At the inner end of each motor controller on a drone's arm lies a capacitor, a can 12.5 mm in diameter and 25 mm long that weighs 4.5 g. It lies lengthwise, with its axis 10 mm above the arm's flat top and 4.5 mm to one side of the arm's centreline. The arm is 14 mm wide, and motor and supply leads use the other half of it. Tape wound round arm, leads and can pulls the can down. We need something under the can that keeps it from rattling on its soldered legs at accelerations up to 79 m/s². Four aircraft arms make 60,000 a year.

The underside of the can is 10 - 6.25 = 3.75 mm above the arm. I fill that gap with adhesive foam 4 mm thick, so the tape presses the can 0.25 mm into it and takes up the play. The can then touches along a band about 3.5 mm wide.

The pad is 7 mm wide, exactly half the arm. Set flush with the arm's edge, it leaves the other half to the leads and still lies under the whole contact band. It is 20 mm long under a 25 mm can, which supports most of the length.

The force is only 0.0045 x 79 = 0.36 N, so soft foam is enough. A rectangle with 1 mm corners is cut from sheet by a steel-rule die.

The part in CadQuery (millimetres):

```python
"""Capacitor pad."""

import cadquery as cq

CAP_PAD_L = 20
CAP_PAD_W = 7
CAP_PAD_T = 4

result = (
    cq.Workplane("XY")
    .rect(CAP_PAD_L, CAP_PAD_W)
    .extrude(CAP_PAD_T)
    .edges("|Z")
    .fillet(1)
)
```
